Nylon propeller blades that fold need a hard eye. Design the insert over which the blade's root is moulded.

The root is 35 mm across and 10 mm thick, in glass-filled nylon. A steel shoulder bolt of 6 mm passes through, and the blade swings on it whenever the propeller is folded or starts up. Plastic washers of 18 mm, with 6.4 mm holes, press on both faces of the root.

At full speed the blade pulls on the bolt with about 2.6 kN, square to it. The insert may not turn or creep out of the nylon over years of rental use in wet weather.

Each aircraft has twelve blades, which makes 3,600 inserts a year.

Its task is to spread 2.6 kN. A 6 mm bolt straight in the nylon would press with 2,600 / (6 x 10) = 43 MPa; an outside of 15 mm brings that to 17 MPa.

I turn it from 6061-T6, which adds little weight to the blade, and hard anodise it, since plain aluminium would wear on the steel bolt. The bore is 6.1 mm, so the blade swings freely. The length equals the root's 10 mm, so the washers bear on metal and nylon together.

A collar at mid-length, 27 mm across and 1.2 mm thick, locks the bush in the nylon against sliding out. Against turning, a plain round bush would have only the nylon's shrinkage, which damp and creep loosen over the years. So the collar has four deburred through holes of 3 mm, evenly spaced on a 21 mm circle, which the nylon fills. Even if the bolt dragged on the bore with half of the 2.6 kN, it would twist the bush with 1,300 x 3 = 3,900 N mm. That is 3,900 / (4 x 10.5) = 93 N on each nylon peg, or 93 / (3 x 1.2) = 26 MPa, where the damp nylon breaks at about 100. Their hold against turning is still to be tested. The collar also parts the eye into two layers of 4.4 mm, which cool more evenly than one thick wall. Small bevels where it meets the barrel and at its rim keep sharp corners out of the nylon.

CAD program (build123d, mm):

```python
"""Blade bush."""

from build123d import *

ROOT_T = 10
BUSH_D, BUSH_COLLAR = 15, (27, 1.2)  # moulded into the eye; its collar keys it, and parts the nylon into two even walls
BUSH_KEYS = (4, 3, 21)  # holes in the collar, which the nylon fills, so that the bush can't turn: number, diameter and circle
BLADE_HOLE = 6.1


def outline(points, plane=Plane.XY, corner=0):
    """A closed outline on that plane."""
    with BuildSketch(plane) as shape:
        with BuildLine():
            Polyline(*points, close=True)
        make_face()
        if corner:
            fillet(shape.vertices(), corner)
    return shape.sketch


def half_section(points):
    """The outline (radius, height) of a piece that is round about z."""
    return outline(points, Plane.XZ)


def bush_outside():
    """From one end to the middle of the collar."""
    (collar, thick), r = BUSH_COLLAR, BUSH_D / 2
    return [(r, ROOT_T / 2), (r, thick / 2 + 0.5), (r + 0.5, thick / 2), (collar / 2 - 0.4, thick / 2), (collar / 2, thick / 2 - 0.4), (collar / 2, 0)]


def bush_body():
    with BuildPart() as body:
        revolve(half_section([(0, ROOT_T / 2), *bush_outside(), (0, 0)]), Axis.Z)
        mirror(about=Plane.XY)
        count, d, circle = BUSH_KEYS
        with PolarLocations(circle / 2, count):
            Hole(d / 2)
    return body.part


with BuildPart() as bush:
    add(bush_body())
    Hole(BLADE_HOLE / 2)

result = bush.part
```
